This part carries the short height slide of a laser cutting head, 120 a year. Origin: the tool flange axis; x across, y up.

Two bracket plates hold it at x = ±36, by M5 screws at y ±30 and ±90 and 4 mm dowels at y ±60, all 6 mm ahead of its back.

The drive's parts all bear on one plane:
- a rail, 24 by 80 mm, centred at y −65, tapped M5 from below at y −85 and −45;
- a screw bearing, 54 mm wide, two M5 at x ±21, y −7;
- a motor block, 56 mm wide, two M4 at x ±23.5, y 46; its motor ends at y 152.

The carriage, 44 mm wide, stands 58 mm above that plane. Of this, 14 mm is its rail block, whose lower edge is level with the carriage's. Its lower edge must be stopped at y −105, against 1200 N. The motor's plug leaves sideways at y 142, 32 mm above the plane, toward −x. Spatter and dust must stay out; a cover closes the front, with the carriage passing through.

Rail, screw bearing and motor must stay in line, so they share one floor, milled in a single set-up. Walls round it stiffen the floor and keep dust out. That makes a trough, milled from a 6061 block in four set-ups. At 120 a year a casting would still need most of this machining.

The trough is 72 mm wide and 273 mm long. Its 7 mm walls leave 58 mm inside for the 56 mm motor block. They also give the cover's M3 threads 2 mm of metal on each side. The floor is 12 mm thick, so the M5 threads and dowels for the bracket fit in its edge. The rail's screws come through it from behind, with sunk heads.

The walls rise 54 mm above the floor, so the carriage stands 4 mm proud and passes through the cover. The lower end wall, 6 mm thick, is the carriage's stop. Centred at y −65, the rail would also end at y −105, with no gap to the wall, and a rail block level with the carriage would strike together with it, on its end cap, which is not made for 1200 N. So the rail sits 1 mm higher than the brief has it, with its two holes at y −84 and −44, and the carriage's designer is asked to move the four holes for the block's screws up 1 mm too. Rail and block then stay 1 mm clear of the wall, and the carriage alone strikes it. A 19 mm hole in the left wall takes the plug and its grommet.

The model, in CadQuery:

```python
"""Slide body."""

import cadquery as cq


def facing(way, x=0, y=0, z=0):
    """A face through x, y, z that looks along an axis; on faces that look along x or y, its own y points to +z, which is forward here."""
    out, right = {"+Z": ((0, 0, 1), (1, 0, 0)), "-Z": ((0, 0, -1), (1, 0, 0)),
                  "+X": ((1, 0, 0), (0, 1, 0)), "-X": ((-1, 0, 0), (0, -1, 0))}[way]
    return cq.Plane(origin=(x, y, z), xDir=right, normal=out)


def grid_of(xs, ys):
    return [(x, y) for x in xs for y in ys]


def both(size):
    return (-size, size)


PITCH = {3: 0.5, 5: 0.8}  # ISO 261
CLEARANCE = {5: 5.5}  # ISO 273
COUNTERBORE = {5: 10}  # ISO 4762

MOTOR_SOCKET_Z = -52 - 28 - 20 / 2  # stator, brake and half the encoder
DOWEL_DEPTH = 1.25  # in diameters, in each of the two pieces
SLIDE_W = 72
SLIDE_DEPTH = 66
SLIDE_LOW = -111
SLIDE_HIGH = 162
SLIDE_WALL = 7
SLIDE_BACK = 12
SLIDE_END = 6
SLIDE_CORNER = 6.5
CHEEK_SCREWS = (-90, -30, 30, 90)
TOOL_DOWEL = 4
CHEEK_DOWELS = both(60)
SLIDE_COVER_SCREWS = grid_of(both(32.5), (-90, -10, 70, 140))
STROKE = 20
RAIL_Z = -64  # keeps the rail 1 mm clear of the end wall, which stops the carriage
RAIL_HOLES = grid_of((0,), both(20))
RAIL_SINK = 5.5
CARRIAGE = (44, 60, 44)
CARRIAGE_Z = SLIDE_LOW + SLIDE_END + STROKE / 2 + CARRIAGE[1] / 2
SCREW_RISE = 32
NUT_FLANGE = 4
NUT_COLLAR = 4
SUPPORT = (54, 20, 46)
SUPPORT_SCREWS = both(21)
SUPPORT_Z = CARRIAGE_Z + CARRIAGE[1] / 2 + NUT_FLANGE + NUT_COLLAR + STROKE / 2
MOUNT_BLOCK = (56, 12, 52)
MOUNT_BLOCK_Z = 52
MOUNT_BLOCK_SCREWS = both(23.5)
SLIDE_ENTRY = 19


def turned(face, profile, at):
    """Solids turned from a profile of (diameter, z), set into a face."""
    tool = (
        cq.Workplane("XZ")
        .polyline([(d / 2, z) for d, z in profile])
        .close()
        .revolve(360, (0, 0), (0, 1))
        .val()
    )
    return cq.Workplane(face).pushPoints(at).eachpoint(lambda loc: tool.moved(loc), True)


def tapped(face, m, depth, at):
    """Blind threads, drilled three pitches deeper."""
    core, drilled = m - PITCH[m], depth + 3 * PITCH[m]
    return turned(face, [(0, 0), (m, 0), (m, -depth), (core, -depth), (core, -drilled), (0, -drilled - 0.18 * core)], at)


def doweled(face, d, at):
    """Blind reamed holes, drilled a little deeper."""
    depth, drill = DOWEL_DEPTH * d + 1, d - 0.2
    return turned(face, [(0, 0), (d, 0), (d, -depth), (drill, -depth), (drill, -depth - 1), (0, -depth - 1 - 0.18 * drill)], at)


SLIDE_L, SLIDE_MID = SLIDE_HIGH - SLIDE_LOW, (SLIDE_HIGH + SLIDE_LOW) / 2
SLIDE_FRONT = facing("+Z", z=SLIDE_DEPTH)
SLIDE_SIDES = [facing("+X", SLIDE_W / 2, 0, SLIDE_BACK / 2), facing("-X", -SLIDE_W / 2, 0, SLIDE_BACK / 2)]
SLIDE_UNDER_RAIL = facing("-Z", 0, RAIL_Z)
SLIDE_THREADS = {5: grid_of(SUPPORT_SCREWS, (SUPPORT_Z + SUPPORT[1] / 2,)), 4: grid_of(MOUNT_BLOCK_SCREWS, (MOUNT_BLOCK_Z - MOUNT_BLOCK[1] / 2,))}
SLIDE_EXIT = facing("-X", -SLIDE_W / 2, MOUNT_BLOCK_Z - MOTOR_SOCKET_Z, SLIDE_BACK + SCREW_RISE)

pocket = (
    cq.Workplane("XY", origin=(0, SLIDE_MID, SLIDE_BACK))
    .box(SLIDE_W - 2 * SLIDE_WALL, SLIDE_L - 2 * SLIDE_END, SLIDE_DEPTH, centered=(True, True, False))
    .edges("|Z")
    .fillet(SLIDE_CORNER)
)
body = (
    cq.Workplane("XY", origin=(0, SLIDE_MID, 0))
    .box(SLIDE_W, SLIDE_L, SLIDE_DEPTH, centered=(True, True, False))
    .edges("|Z")
    .fillet(3)
    .cut(pocket)
)

for m, places in SLIDE_THREADS.items():
    body = body.cut(cq.Workplane("XY").pushPoints(places).circle(m / 2).extrude(SLIDE_BACK))

body = (
    body.copyWorkplane(cq.Workplane(SLIDE_UNDER_RAIL))
    .pushPoints(RAIL_HOLES)
    .cboreHole(CLEARANCE[5], COUNTERBORE[5], RAIL_SINK, SLIDE_BACK)
)
body = body.cut(cq.Workplane(SLIDE_EXIT).circle(SLIDE_ENTRY / 2).extrude(-(SLIDE_WALL + 1)))
body = body.cut(tapped(SLIDE_FRONT, 3, 7.5, SLIDE_COVER_SCREWS))
for side in SLIDE_SIDES:
    body = body.cut(tapped(side, 5, 9.5, grid_of(CHEEK_SCREWS, (0,))))
    body = body.cut(doweled(side, TOOL_DOWEL, grid_of(CHEEK_DOWELS, (0,))))

result = body
```
